Behind the saw's table the blade runs upward beside the column, and this part must cover it. Take the lower of two fixed studs on the column's side as datum. The second stud is 330 mm higher; both have 7 mm shoulders, 2 mm long, and 11 mm heads. The blade is 16 mm wide, lies 49 to 65 mm out from the column and 12 mm behind the studs, with its teeth outward. The table's cut-out ends 77 mm out from the column. A hood lies 187 mm below the datum and the head's baffle 435 mm above it. The baffle stands 22.5 mm out from the column, and the gap between them is open. The blade runs on up into the head's cover, whose lower edge lies 412 mm above the datum. Round this part the cover is open below, out to 107 mm from the column and from 23 mm ahead of the studs to 51 mm behind them. A sliding gauge plate may be pushed back against the part's front. It comes off by hand for daily washing; 800 a year.

The blade needs cover on three sides, with the column as the fourth. One strip of 1.5 mm 304 sheet, laser cut and bent four-sided along its length, gives that, and only the plate near its top is welded on.

The outer wall stands 70 mm from the column. That leaves 4 mm to the teeth and 6 mm to the table's cut-out. The front wall is 24 mm ahead of the blade, so a bump from the gauge plate does not reach it. The rear wall slopes back to within 2 mm of the column.

The foot lies on the column inside the channel and has two keyholes, 7.3 mm wide at the neck and 11.6 mm at the head. The guard hangs on the studs by its weight. With the saw's cover open and the right table off, it is lifted 10 mm and comes off sideways with no tool. Its length of 598 mm leaves 4 mm above the hood and 20 mm under the baffle, twice the lift.

The strip alone does not keep fingers off the blade at its top. It ends 3 mm up inside the cover, and the cover's underside is open for 37 mm beside it, so a finger could reach over the edge to the running teeth. A 1.5 mm plate is therefore welded round its outside, with its top 410 mm above the datum, 2 mm under the cover's edge. The plate reaches from 1 mm off the column, so that the foot still lies flat, to 108 mm out, and from 22 mm ahead of the studs to 52 mm behind them. Lifted with the guard, it passes the front edge of the cover's opening with 1 mm to spare.

The plate does not close a second way in, beside the column. Through the gap behind the baffle a finger can pass over the guard's top edge and under the baffle, and the blade's back edge runs only 24 mm beyond. So a cap of 1.5 mm sheet, welded to the column and the baffle across the gap, is asked of the baffle's designer. Without it this way stays open, and the saw must not run. The underside of its roof lies level with the baffle's lower edge, 435 mm above the datum. Its front and rear walls come down to 412 mm, with their inner faces 23 mm ahead of the studs and 54 mm behind them. That leaves 1.3 mm to the guard's rear edge, which lies 52.7 mm behind the studs. Lifted 10 mm, the guard's top stands at 425 mm, so it still clears the roof and comes off sideways.

The model, in FreeCAD:

```python
"""Column guard.

x = 0 is the column's side, y = 0 the line of the studs, and z = 0 the guard's lower end, 183 mm below the lower stud.
x points out from the column and y to the rear. COLUMN_GUARD_Z and GUARD_STUD_Z are heights above the floor.
"""

import math

import FreeCAD as App
import Part
from FreeCAD import Vector

THIN = 1.5
COLUMN_GUARD_Z = (767, 1365)
GUARD_STUD_Z = (950, 1280)
KEYHOLE = 10
GUARD_STUD = [(5, 7), (7, 2), (11, 2.7)]  # DIN 923 M5
PLATE_X, PLATE_Y, PLATE_DROP = (1, 108), (-22, 52), 5  # the plate's top lies 5 below the guard's upper end


def bend_radius(t):
    return 4 * t if t < 1 else t if t < 3 else 1.25 * t if t < 6 else 1.5 * t


def prism(points, z, length):
    """The polygon of the points at height z, extruded upwards."""
    corners = [Vector(x, y, z) for x, y in points]
    return Part.Face(Part.makePolygon(corners + corners[:1])).extrude(Vector(0, 0, length))


foot, (neck, head) = THIN / 2, (d for d, _ in GUARD_STUD[1:])
height = COLUMN_GUARD_Z[1] - COLUMN_GUARD_Z[0]

# The section of the bent strip, about its middle line, with sharp corners
half = THIN / 2
turn = math.atan2(70 - 2, 52 - 21)  # of the last bend
miter = half * math.tan(turn / 2)
dx, dy = half * math.cos(turn), half * math.sin(turn)
outer = [(foot - half, -13 - half), (70 + half, -13 - half), (70 + half, 21 + miter)]
inner = [(foot + half, -13 + half), (70 - half, -13 + half), (70 - half, 21 - miter)]
guard = prism(
    [(foot - half, 10.5), *outer, (2 + dx, 52 + dy)]
    + [(2 - dx, 52 - dy), *reversed(inner), (foot + half, 10.5)],
    0,
    height,
)

# bends
for corners, radius in ((inner, bend_radius(THIN)), (outer, bend_radius(THIN) + THIN)):
    middles = [Vector(x, y, height / 2) for x, y in corners]
    edges = [e for e in guard.Edges if any((e.CenterOfMass - m).Length < 0.01 for m in middles)]
    guard = guard.makeFillet(radius, edges)

# keyholes
r = (neck + 0.3) / 2
for stud_z in GUARD_STUD_Z:
    top = stud_z - COLUMN_GUARD_Z[0] - 0.15
    bottom = top - KEYHOLE
    sides = Part.makePolygon(
        [Vector(0, -r, top), Vector(0, -r, bottom), Vector(0, r, bottom), Vector(0, r, top)]
    )
    end = Part.Arc(Vector(0, r, top), Vector(0, 0, top + r), Vector(0, -r, top)).toShape()
    slot = Part.Face(Part.Wire([*sides.Edges, end])).extrude(Vector(THIN, 0, 0))
    hole = Part.makeCylinder(head / 2 + 0.3, THIN, Vector(0, 0, bottom), Vector(1, 0, 0))
    guard = guard.cut(slot).cut(hole)

# the plate that shuts the cover's underside, with its outer corners rounded for the hand
# its inner edge is drawn into the strip's wall, so that the two join
(x0, x1), (y0, y1) = PLATE_X, PLATE_Y
plate = prism(
    [(x0, y0), (x1, y0), (x1, y1), (3, y1), (69.5, 20.7), (69.5, -12.5), (x0, -12.5)],
    height - PLATE_DROP - THIN,
    THIN,
)
plate = plate.makeFillet(
    3,
    [
        e
        for e in plate.Edges
        if e.BoundBox.ZLength > THIN / 2 and abs(e.CenterOfMass.x - x1) < 0.01
    ],
)

result = guard.fuse(plate).removeSplitter()
Part.show(result)
```
